Cables pass through the middle of a robot's roll drive, where a hollow shaft spins round them at up to 5,500 rpm. Design the lining that keeps them apart.

Zero is the face where the forearm meets the drive. The forearm has a recess there, 46 mm across and 4 mm deep, with a 40 mm hole behind it. The drive's flange closes on the face and has a 35.9 mm opening.

Beyond the face come the shaft and its pulley, with a 29 mm bore, up to 65 mm. A fixed plate follows from 73.5 to 78.5 mm, with a hole 30 mm wide.

The lining turns with the forearm, ±180°. Inside run four leads, 4 and 5 mm thick, centred on a 12 mm circle; a rubber insert for a 23 mm bore grips them at the forearm's end. Sealed, dry place. We build 400 a year.

The lining must cover the whole spinning length, touch nothing that turns fast, and be kind to cables that twist inside it. Acetal is smooth, turns cleanly and needs no grease. At 400 a year a turned piece needs no mould.

The tube is 27 mm outside, which leaves 1 mm all round in the 29 mm bore. Its 23 mm bore takes the insert and leaves a 2 mm wall. It reaches 78 mm beyond the joint face, past the pulley and into the plate's hole, so the leads never meet the spinning edge.

Only one end is held. A head, 46.08 mm across, presses into the 46 mm recess. It is 3.85 mm thick in a 4 mm recess, so the drive's flange still seats on metal. The flange's opening is smaller than the head, so the sleeve cannot work its way out.

CAD program (build123d, mm):

```python
"""Cable sleeve. z = 0 is the floor of the forearm's recess, and z rises along the tube; the joint face lies at z = 4."""

import math
from collections import namedtuple
from build123d import *

DRAFT = 1.5  # degrees on sand castings
STOCK = 3  # on cast faces that are machined
LEAD = 0.5  # lead-in chamfer of seats and spigots
PRESS = 0.04  # press on a diameter; the acetal head takes twice as much
PITCH = {3: 0.5, 4: 0.7, 5: 0.8, 6: 1, 8: 1.25, 10: 1.5, 12: 1.75, 16: 1.5}  # M16 is the fine thread of cable glands
TAP_DRILL = {3: 2.5, 4: 3.3, 5: 4.2, 6: 5, 8: 6.8, 10: 8.5, 12: 10.2, 16: 14.5}
SLEEVE_D, SLEEVE_BORE, SLEEVE_HEAD_D, SLEEVE_HEAD, SLEEVE_L = 27, 23, 46, 4, 82  # lines the bore of the roll drive; 46 and 4 are the forearm's recess, into which the head is pressed
Pad = namedtuple("Pad", "face corners cored", defaults=(0,))  # the stock above the face, within an outline
Seat = namedtuple("Seat", "face d depth cored fit", defaults=(0, True))  # a round recess; a fit has a lead-in
Slot = namedtuple("Slot", "face corners depth")  # a blind slot with a lead-in
Groove = namedtuple("Groove", "face d depth width bore")  # an undercut in a bore, its floor at depth


def disc(d):
    return [(0, 0, d / 2)]


def runs(corners, inset=0):
    """An outline lies like a belt round circles (x, y, r), anticlockwise; a negative r is an inside corner. Gives its straight runs."""
    circles, out = [(x, y, r - inset) for x, y, r in corners], []
    for (xa, ya, ra), (xb, yb, rb) in zip(circles, circles[1:] + circles[:1]):
        turn = math.atan2(yb - ya, xb - xa) - math.acos((ra - rb) / math.hypot(xb - xa, yb - ya))
        out.append(((xa + ra * math.cos(turn), ya + ra * math.sin(turn)), (xb + rb * math.cos(turn), yb + rb * math.sin(turn))))
    return out


def outline(corners, inset=0, at=Plane.XY):
    if len(corners) == 1:
        x, y, r = corners[0]
        return at * Wire([Edge.make_circle(r - inset, Plane((x, y, 0)))])
    lines, edges = runs(corners, inset), []
    for (a, b), (c, _) in zip(lines, lines[1:] + lines[:1]):
        edges += [Edge.make_line(a, b), Edge.make_tangent_arc(b, Vector(b) - Vector(a), c)]
    return at * Wire(edges)


def slab(corners, low, high, mid=None, edge=(0, 0), inset=0, draft=DRAFT, at=Plane.XY):
    """An outline drawn from low to high, widest at mid and drafted from there, with its lower and upper rim rounded."""
    if mid is None:
        solid = Solid.extrude(Face(outline(corners, inset, at.offset(low))), at.z_dir * (high - low))
    else:
        solid = Solid.make_loft([outline(corners, inset + abs(h - mid) * math.tan(math.radians(draft)), at.offset(h)) for h in sorted({low, mid, high})], True)
    for radius, end in zip(edge, (0, -1)):
        if radius:
            solid = solid.fillet(radius, solid.edges().group_by(Axis(at.origin, at.z_dir))[end])
    return solid


def spun(profile, at=Plane.XY):
    """A profile of (radius, z) turned about z."""
    return at * Solid.revolve(Face(Wire.make_polygon([(r, 0, z) for r, z in profile])), 360, Axis.Z)


def pilot_depth(holes):
    """A blind thread is drilled three pitches deeper."""
    return holes.depth + 3 * PITCH[holes.d] * (holes.kind == "tapped")


def cutter(cut):
    """The room that one machined feature takes out."""
    if isinstance(cut, Pad):
        return [slab(cut.corners, 0, 2 * STOCK, at=cut.face)]
    if isinstance(cut, Slot):
        mouth = Solid.extrude_taper(Face(outline(cut.corners, -LEAD, cut.face)), cut.face.z_dir * -LEAD, 45)
        return [slab(cut.corners, -cut.depth, -LEAD, at=cut.face).fuse(mouth)]
    r = cut.d / 2
    if isinstance(cut, Groove):
        return [slab(disc(cut.d), -cut.depth, cut.width - cut.depth, at=cut.face)]
    if isinstance(cut, Seat):
        mouth = [(r, -LEAD), (r + LEAD, 0)] if cut.fit else []
        return [spun([(0, -cut.depth), (r, -cut.depth), *mouth, (r + LEAD * cut.fit, STOCK), (0, STOCK)], cut.face)]
    profile = [(0, -cut.depth - 0.3 * cut.d * (cut.kind == "blind"))]
    if cut.kind == "tapped":
        profile = [(0, -pilot_depth(cut)), (TAP_DRILL[cut.d] / 2, -pilot_depth(cut)), (TAP_DRILL[cut.d] / 2, -cut.depth)]
    top = [(r, -cut.sink), (cut.head / 2, -cut.sink), (cut.head / 2, 0.1)] if cut.head else [(r, 0.1)]
    hole = spun([*profile, (r, -cut.depth), *top, (0, 0.1)])
    return [hole.moved(cut.face.location * Pos(x, y)) for x, y in cut.spots]


def machine(cuts):
    """Takes the machined features out of the piece that is being built, one after the other."""
    for cut in cuts.values():
        add(cutter(cut), mode=Mode.SUBTRACT)


def steps(*stages):
    """A turned outline from stages (diameter, from z, to z), with a lead-in on every outside corner."""
    points = []
    for k, (d, z0, z1) in enumerate(stages):
        before, after = (stages[i][0] if 0 <= i < len(stages) else 0 for i in (k - 1, k + 1))
        points += [(d / 2 - LEAD, z0), (d / 2, z0 + LEAD)] if d > before else [(d / 2, z0)]
        points += [(d / 2, z1 - LEAD), (d / 2 - LEAD, z1)] if d > after else [(d / 2, z1)]
    return points


def bores(*stages):
    """The same for a stepped bore."""
    return [(-r, z) for r, z in steps((-1000, 0, 0), *((-d, z0, z1) for d, z0, z1 in stages), (-1000, 0, 0))[2:-2]]


Turned = namedtuple("Turned", "outside inside cuts", defaults=((), {}))  # outlines along z, and what is drilled afterwards
SLEEVE = Turned(steps((SLEEVE_HEAD_D + 2 * PRESS, 0, SLEEVE_HEAD - 0.15), (SLEEVE_D, SLEEVE_HEAD - 0.15, SLEEVE_L)), bores((SLEEVE_BORE, 0, SLEEVE_L)))
piece = SLEEVE

inside = piece.inside or [(0, piece.outside[0][1]), (0, piece.outside[-1][1])]
with BuildPart() as part:
    with BuildSketch(Plane.XZ):
        with BuildLine():
            Polyline(*piece.outside, *inside[::-1], close=True)
        make_face()
    revolve(axis=Axis.Z)
    machine(piece.cuts)

result = part.part
```
